An air pad floats about 0.01 mm off a guide and is pushed from behind by an 8 mm steel ball; this stud holds the ball and sets the film. Measured from the guide's face, the wall that carries the stud runs from 24 to 44 mm and is tapped M12 × 1. A lock nut 6 mm high sits on its outside. The ball's centre is at 17.7 mm with most pads and at 23.7 mm with the thickest; one stud should serve both. The load is up to 2100 N along the axis, and the pad must be free to rock. The fitter turns the stud from outside, sometimes with access only from the side. No oil may be used near the guides. 900 a year.

The stud is a fine adjuster and a ball seat in one. With M12 × 1, a hundredth of a turn moves the pad 0.01 mm, a whole film. It is turned from 303 stainless bar, which machines well and needs no oil against rust.

A 90° cone in the tip, 8 mm wide and 4 mm deep, centres the ball and leaves it free to rock. The threaded body is 31 mm long. With the usual pad its tip stands at 19.3 mm and its end at 50.3 mm, just past the lock nut. With the thickest pad everything moves out 6 mm, and the thread still fills about 18 mm of the wall.

The tail is a hexagon 8 mm across flats and 3.5 mm long. It takes a socket from the end or a thin spanner from the side, and it is small enough for the lock nut to pass over.

The model, in build123d:

```python
"""Pad stud. z = 0 is the tip with the ball's seat, 19.3 mm from the guide's face with the usual pad; z points away from the guide."""

from build123d import *

Z = Vector(0, 0, 1)
SEAT_DEPTH = 4
STUD_D = 12
STUD_L = 31
STUD_HEX = 8
STUD_HEX_L = 3.5


def frame(at, z, x=None):
    return Location(Plane(origin=at, z_dir=z, x_dir=x))


def round_bar(starts, way, d, length, mode=Mode.ADD, end_d=None):
    """A cylinder, or a cone to end_d, from each start along way."""
    with Locations(*[frame(p, way) for p in starts]):
        if end_d is None:
            Cylinder(d / 2, length, align=(Align.CENTER, Align.CENTER, Align.MIN), mode=mode)
        else:
            Cone(d / 2, end_d / 2, length, align=(Align.CENTER, Align.CENTER, Align.MIN), mode=mode)


def hole(starts, way, d, depth, end_d=None):
    round_bar(starts, way, d, depth, Mode.SUBTRACT, end_d)


def outline(points, radius=0, plane=Plane.XY):
    """A polygon on a plane; a third number at a corner, or else radius, rounds it."""
    with BuildSketch() as shape:
        Polygon(*[p[:2] for p in points], align=None)
        for p in points:
            if r := (p[2] if len(p) > 2 else radius):
                fillet(shape.vertices().sort_by_distance((p[0], p[1], 0))[0], r)
    face = shape.face()
    return plane * (face if face.normal_at().Z > 0 else -face)


def level(z):
    """Sketches in x and y that rise along z."""
    return Plane.XY.offset(z)


def revolved(points):
    """Turns an outline of (radius, z) about z."""
    revolve(outline(points, plane=Plane.XZ), Axis.Z)


def hexagon(z, across_flats, height, mode=Mode.ADD):
    with BuildSketch() as shape:
        RegularPolygon(across_flats / 2, 6, major_radius=False)
    extrude(level(z) * shape.face(), height, mode=mode)


def stud_body(length):
    """Its tail takes a socket from the end, or a thin spanner from the side."""
    r = STUD_D / 2
    revolved([(0, 0), (r - 0.7, 0), (r, 0.7), (r, length - 0.7), (r - 0.7, length), (0, length)])
    hexagon(length, STUD_HEX, STUD_HEX_L)


with BuildPart() as stud:
    stud_body(STUD_L)
    hole([(0, 0, 0)], Z, 2 * SEAT_DEPTH, SEAT_DEPTH, 0)

result = stud.part
```
